Spray booms on a drone fold up for transport, and this part is the fixed half of that hinge. It grips a 15 mm skid rail together with a separate cap on the inboard side; an M4 screw from the cap passes through the rail along the boom's direction. From the rail's axis, measured along and square to the spread boom, the M5 hinge bolt lies 24 mm out and 2 mm below. The boom's fork has cheeks 18 mm apart, a 1 mm washer inside each, and a flat back that passes 10 mm below the bolt. It must stop when spread and at 74 degrees up, and be held there without play by a 90 degree cone-pointed M6 thumb screw in the fork, 14 mm from the bolt and 62 degrees up from the boom. The boom's weight makes 0.8 N m; 600 clamps a year, in pesticide spray.

Both stops can be plain faces, since the fork's back always passes 10 mm from the bolt. I give the clamp a flat underside for the spread boom and a nose face turned by 74 degrees for the folded one. Spread, the boom's weight bears about 23 mm inboard of the bolt, so the face sees only 0.8 / 0.023 = 35 N from it.

The block is milled from 6061-T6 and anodised. It is 15.8 mm thick, which with two washers leaves 0.2 mm in the fork. Two countersunk seats take the thumb screw's cone, one for each end of the fold. Each lies 0.2 mm beyond its stop, so tightening the screw wedges the fork against the face and takes out the play.

The half bore for the rail stops 0.6 mm short of the middle so that the cap can pull tight. The M4 thread starts behind the rail and ends short of the hinge hole.

The model, in CadQuery:

```python
"""Rail clamp."""

import math
import cadquery as cq

SIDES = (-1, 1)


def sin(degrees):
    return math.sin(math.radians(degrees))


def cos(degrees):
    return math.cos(math.radians(degrees))


def tan(degrees):
    return math.tan(math.radians(degrees))


RAIL_D = 15
BOOM_FOLD = 74
CLAMP_W = 15.8
CLAMP_HALF = 12
CLAMP_GAP = 0.6
CLAMP_THREAD = 9
BOOM_PIVOT, BOOM_PIN_HOLE = (24, -2), 5.1
LOCK_R, LOCK_ANGLE, LOCK_BOSS = 14, 62, 6
LOCK_D = 6
LOCK_HOLE, LOCK_BIAS = 2.5, 0.2  # each of its seats lies a little beyond the stop
LOCK_SEAT = LOCK_D + 2 * LOCK_BIAS


def lock_at(angle):
    return BOOM_PIVOT[0] + LOCK_R * cos(LOCK_ANGLE + angle), BOOM_PIVOT[1] + LOCK_R * sin(LOCK_ANGLE + angle)


LOCK_SEATS = [lock_at(end + s * math.degrees(LOCK_BIAS / LOCK_R)) for end, s in zip((0, BOOM_FOLD), SIDES)]

x, z = BOOM_PIVOT
reach = CLAMP_HALF + z  # the fork's back lies on the underside when spread, on the nose when folded
heel = x + reach * tan(BOOM_FOLD / 2)
top = round(lock_at(0)[1] + LOCK_BOSS)
side = [(CLAMP_GAP, -CLAMP_HALF), (heel, -CLAMP_HALF, reach + 0.6), (heel + (top + CLAMP_HALF) / tan(BOOM_FOLD), top, 4), (x, top, 10), (CLAMP_GAP, CLAMP_HALF - 1)]

clamp = cq.Workplane("XZ").polyline([p[:2] for p in side]).close().extrude(CLAMP_W / 2, both=True)
for p in side:
    if len(p) > 2:
        clamp = clamp.edges(cq.selectors.NearestToPointSelector((p[0], 0, p[1]))).fillet(p[2])

front = cq.Workplane("XZ", origin=(0, -CLAMP_W / 2, 0))
for place, d in (((0, 0), RAIL_D), (BOOM_PIVOT, BOOM_PIN_HOLE)):
    clamp = clamp.copyWorkplane(front).pushPoints([place]).hole(d)
clamp = clamp.copyWorkplane(front).pushPoints(LOCK_SEATS).cskHole(LOCK_HOLE, LOCK_SEAT, 90)
clamp = clamp.copyWorkplane(cq.Workplane("ZY")).pushPoints([(0, 0)]).hole(4, RAIL_D / 2 + CLAMP_THREAD)

result = clamp
```
